Design the plunger of a single-acting hydraulic ram; two of them raise the mast of a pallet stacker by 800 mm. It slides through a 40 mm guide bush, U-cup seal and wiper, which are fitted before it enters them, upper end first. Below, it seats on a piston with an M24 stud 30 mm long. Above, it carries a 25 mm thick yoke block, held by one central M12 x 45 screw. With the mast down, the piston's seat and the yoke's underside are 868 mm apart. Oil at up to 140 bar acts on the rod's full section. At full lift the yoke stands 1,880 mm above the ram's foot. The exposed length meets warehouse dust. Yearly need: 400.

The seals set the diameter at 40 mm and the neighbours set the length at 868 mm. At 140 bar the rod pushes with 14 MPa x 1,257 mm² = 17.6 kN. Taking the whole 1,880 mm ram as a pinned column of this section, buckling starts at 74 kN, a factor of 4.2.

Hardened shaft steel with hard chrome gives the seal a smooth face that resists dust and scratches. The rod is cut to length, then each end is faced, chamfered and tapped on the lathe before plating.

The upper end has a 4 mm long bevel at 20 degrees, down to 37 mm diameter, so that it opens the seal lips without cutting them. The lower end needs only a 1 mm chamfer. The M24 thread is 34 mm deep, so the piston seats on its shoulder before the stud bottoms. The M12 thread is 24 mm deep for the 20 mm of screw that reaches it.

CAD program (OpenSCAD, mm):

```openscad
/* Piston rod. */

$fn = 96;

YOKE_LOW = 1150;
ROD_D = 40;
FOOT_TOP = 230;
PISTON_Z = FOOT_TOP + 10;
PISTON_H = 42;
ROD_Z = PISTON_Z + PISTON_H;
SEAL_BEVEL = [4, 20];
eps = 0.01;

ROD_L = YOKE_LOW - ROD_Z;
ROD_THREAD_L = 24;
ROD_SOCKET_L = 34;
ROD_THREAD = 12;
ROD_PITCH = 1.75;
PISTON_THREAD = 24;
PISTON_PITCH = 3;

// A tapped hole up from z = 0, drilled two pitches deeper than its thread,
// that ends in the drill's point.
module blind_thread(size, pitch, depth) {
    drill_r = floor((size - pitch) * 10) / 10 / 2;
    drill_depth = depth + 2 * pitch;
    rotate_extrude()
        polygon([
            [0, -eps],
            [size / 2, -eps],
            [size / 2, depth],
            [drill_r, depth],
            [drill_r, drill_depth],
            [0, drill_depth + drill_r / tan(59)]
        ]);
}

// A round body from its corners [diameter, z].
module turned(profile) {
    rotate_extrude()
        polygon([for (c = profile) [c[0] / 2, c[1]]]);
}

module rod() {
    bevel = SEAL_BEVEL[0];
    angle = SEAL_BEVEL[1];
    difference() {
        turned([
            [0, 0],
            [ROD_D - 2, 0],
            [ROD_D, 1],
            [ROD_D, ROD_L - bevel],
            [ROD_D - 2 * bevel * tan(angle), ROD_L],
            [0, ROD_L]
        ]);
        blind_thread(PISTON_THREAD, PISTON_PITCH, ROD_SOCKET_L);
        translate([0, 0, ROD_L])
            rotate([180, 0, 0])
                blind_thread(ROD_THREAD, ROD_PITCH, ROD_THREAD_L);
    }
}

rod();
```
